A hollow output shaft is to turn at one fortieth of the speed of a steel worm, in an oil-filled gearbox built 2,000 times a year. The worm has one right-hand start, 9.525 mm axial pitch, 20° flanks, 31.1 mm pitch and 37.2 mm tip diameter, and its axis crosses 76.2 mm from the shaft's; the shaft offers an 82.09 mm seat between a shoulder and a spacer that stand 22 mm to either side of the worm's plane, with a key 22 mm wide and 40 mm long whose top lies 44 mm from the axis. The part carries 240 N m at about 44 rpm, reversing at every machine step, with the worm sliding past at 2.9 m/s; output play must stay under 0.2°, and the part enters through a 134 mm bore.

Forty teeth give 40:1 with a single-start worm, and at 9.525 mm pitch the pitch circle is 121.3 mm. The tooth force is 240 / 0.0606 = 4,000 N under constant sliding, so the wheel is CuSn12 bronze, which runs well against hard steel.

It is cast as a ring, turned and broached, and the teeth are then cut true to the bore. The 24 mm face is throated and the flanks are generated from the worm's thread, so they wrap it and touch along lines, not at points. The gaps are 0.12 mm wider than the thread, which is 0.11° at the output and within the 0.2°. They need most of that: pressing the wheel onto its seat swells the rim by about 0.03 mm in radius, running 60 K warmer brings the mesh about 0.02 mm closer still, and the bearings' seats may stand 0.045 mm nearer than 76.2 mm. Between 20° flanks this takes up 2 x 0.095 x tan 20° = 0.07 mm. With gaps only 0.05 mm wider, a tight gearbox would bind; with 0.12 mm, it keeps 0.05 mm of play. At 130 mm outside, the wheel passes the 134 mm bore.

The hub is 44 mm long to hold the whole key, whose 18 mm straight flank sees about 70 MPa: 240 / 0.041 = 5,850 N over 18 x 4.5 mm. A 0.09 mm press fit keeps the reversing torque from rocking the wheel on its key. Between the tooth roots and the keyway's corners, about 11 mm of bronze remains.

The part in build123d (millimetres):

```python
"""Worm wheel."""

from math import acos, atan, cos, degrees, hypot, pi, radians, sin, sqrt, tan
from build123d import *

CENTRES = 76.2
LEAD, TEETH, PRESSURE, BACKLASH = 9.525, 40, 20, 0.12  # 3/8 in axial pitch; press fit, heat and tolerances take up to 0.07 of the backlash
MODULE = LEAD / pi
WHEEL_R = MODULE * TEETH / 2
WORM_R = CENTRES - WHEEL_R
WORM_TIP = WORM_R + MODULE
WORM_ROOT = WORM_R - 1.25 * MODULE
WORM_GAP = 2
WHEEL_FACE, WHEEL_RIM, WHEEL_BORE, WHEEL_HUB, WHEEL_HUB_D = 24, 65, 82, 44, 104
THROAT, WHEEL_FLOOR = WORM_R - MODULE, WORM_TIP + 0.2 * MODULE  # the wheel's tips and roots, from the worm's axis
WHEEL_KEY = (40, 22, 9)
WHEEL_KEY_TO = 44.2


def eased(points):
    """A closed outline in which each corner (r, z, c) has a chamfer of c."""
    out = []
    for before, p, after in zip([points[-1], *points], points, [*points[1:], points[0]]):
        for q in (before, after)[:2 if len(p) > 2 else 1]:
            f = p[2] / hypot(q[0] - p[0], q[1] - p[1]) if len(p) > 2 else 0
            out.append((p[0] + (q[0] - p[0]) * f, p[1] + (q[1] - p[1]) * f))
    return out


def outline(points, plane=Plane.XY):
    """A face through the points in which each corner (u, v, r) has a radius of r."""
    area = sum(p[0] * q[1] - p[1] * q[0] for p, q in zip(points, [*points[1:], points[0]]))
    face = Face(Wire.make_polygon([p[:2] for p in (points if area > 0 else points[::-1])]))
    for p in points:
        if len(p) > 2:
            face = face.fillet_2d(p[2], [face.vertices().sort_by_distance(p[:2])[0]])
    return plane * face


def turned(points):
    """A body of revolution about z, with chamfers."""
    return Solid.revolve(outline(eased(points), Plane.XZ), 360, Axis.Z)


FROM_AXIS = (Align.MIN, Align.CENTER, Align.CENTER)


def mirrored(points):
    return [(r, -z, *c) for r, z, *c in points[::-1]] + points


WHEEL = [(WHEEL_BORE / 2, -WHEEL_HUB / 2, 1), *mirrored([(WHEEL_RIM, WHEEL_FACE / 2, 1), (WHEEL_HUB_D / 2, WHEEL_FACE / 2), (WHEEL_HUB_D / 2, WHEEL_HUB / 2, 1)]), (WHEEL_BORE / 2, WHEEL_HUB / 2, 1)]


def flank(radius, z, side):
    """How far round the wheel, in radians, the worm's thread sweeps at this radius and height as the two turn together."""
    def swept(angle):
        x = CENTRES - radius * cos(angle)
        half = (LEAD - WORM_GAP + BACKLASH) / 2 - (hypot(x, z) - WORM_ROOT) * tan(radians(PRESSURE))
        return side * (angle - (radius * sin(angle) - LEAD * atan(z / x) / (2 * pi)) / WHEEL_R) + half / WHEEL_R
    reach = acos(min(1, (CENTRES - sqrt(WHEEL_FLOOR ** 2 - z ** 2)) / radius))
    return side * max(swept(reach * k / 100) for k in range(-100, 101))


def gap_section(z):
    """One tooth gap at a height over the worm's plane, centred on +x."""
    root, top = CENTRES - sqrt(WHEEL_FLOOR ** 2 - z ** 2), WHEEL_RIM + 0.3
    radii = [root + (top - root) * (k / 8) ** 1.5 for k in range(9)]
    left, right = [[Rot(0, 0, degrees(flank(r, z, side))) * Vertex(r, 0, z) for r in radii] for side in (1, -1)]
    with BuildLine(mode=Mode.PRIVATE) as edge:
        rise, fall = Spline([Vector(p) for p in left]), Spline([Vector(p) for p in right[::-1]])
        Line(rise @ 1, fall @ 0)
        Line(fall @ 1, rise @ 0)
    return edge.wire()


gap = Solid.make_loft([gap_section((WHEEL_FACE + 1) * k / 10) for k in range(-5, 6)])
with BuildPart() as wheel:
    add(turned(WHEEL))
    Torus(CENTRES, THROAT, mode=Mode.SUBTRACT)
    with PolarLocations(0, TEETH, 180 / TEETH):
        add(gap, mode=Mode.SUBTRACT)
    Box(WHEEL_KEY_TO, WHEEL_KEY[1], WHEEL_HUB, align=FROM_AXIS, mode=Mode.SUBTRACT)

result = wheel.part
```
